A centrifuge's lid has to rise by itself once its latch lets go. Two equal springs on the hinge pin do this; design one of them.

- The lid weighs 274 g. When shut, its centre of mass lies 116 mm before the pin and 26 mm above it.
- It opens through 88 degrees to a stop. Shutting it may take 10 N at the front edge, 263 mm from the pin, and the latch needs about half of that.
- The pin is 5 mm thick. Each spring has 16 mm of its length and 6 mm of radius round its axis.
- With the lid shut, one end bears on an edge of the housing 8 to 10.5 mm below the pin's axis. The other goes through a 3 mm hole in the lid, 14 to 16.5 mm above the axis. Both contacts lie 4.4 mm behind the pin's axis.
- Ethanol vapour and splashes occur.
- 6,000 a year.

Shut, the lid weighs on the hinge with 0.274 x 9.81 x 116 = 312 N mm, so each spring must give a little more than 156. Much more would only have to be pushed back when shutting.

I coil it from 1.3 mm stainless spring wire, ten turns of 7.5 mm mean diameter. The rate is 193,000 x 1.3⁴ / (3,667 x 7.5 x 10) = 2.0 N mm a degree. Wound by 105 degrees it gives 210 N mm, and 17 degrees remain when the lid is open. The pair's surplus at the lid's edge is (420 - 312) / 263 = 0.4 N with the lid shut. It is least about 35 degrees up, where the pair gives 2 x 2.0 x 70 = 280 N mm and the lid takes 0.274 x 9.81 x (116 cos 35° - 26 sin 35°) = 215, which leaves 0.25 N. Both are before friction, so the lift must be tested, all the way up.

The wire then sees 1.15 x 32 x 210 / (3.14 x 1.3³) = 1,120 MPa, which calls for hard spring wire.

The shape shown is the one with the lid shut. The bore is 6.2 mm, which clears the pin, and the coil is 14.8 mm long. The legs point opposite ways: 12 mm down past the housing's edge and 19 mm up through the lid.

CAD program (CadQuery, mm):

```python
"""Lid spring, as it sits with the lid shut. The pin's axis is z, y points up and x to the rear."""

import cadquery as cq

COIL_R, COIL_WIRE, COIL_TURNS, COIL_PITCH, COIL_LEGS = 3.75, 1.3, 10, 1.35, (12, 19)
radius = COIL_R
wire = COIL_WIRE
pitch = COIL_PITCH
turns = COIL_TURNS
legs = COIL_LEGS

coil = cq.Wire.makeHelix(pitch, turns * pitch, radius).Edges()[0]
start = coil.startPoint() - cq.Vector(0, legs[0], 0)
end = coil.endPoint() + cq.Vector(0, legs[1], 0)
path = cq.Wire.assembleEdges(
    [
        cq.Edge.makeLine(start, coil.startPoint()),
        coil,
        cq.Edge.makeLine(coil.endPoint(), end),
    ]
)

spring = (
    cq.Workplane(cq.Plane(origin=start, xDir=(1, 0, 0), normal=(0, 1, 0)))
    .circle(wire / 2)
    .sweep(path, isFrenet=True, transition="transformed")
)

result = spring
```
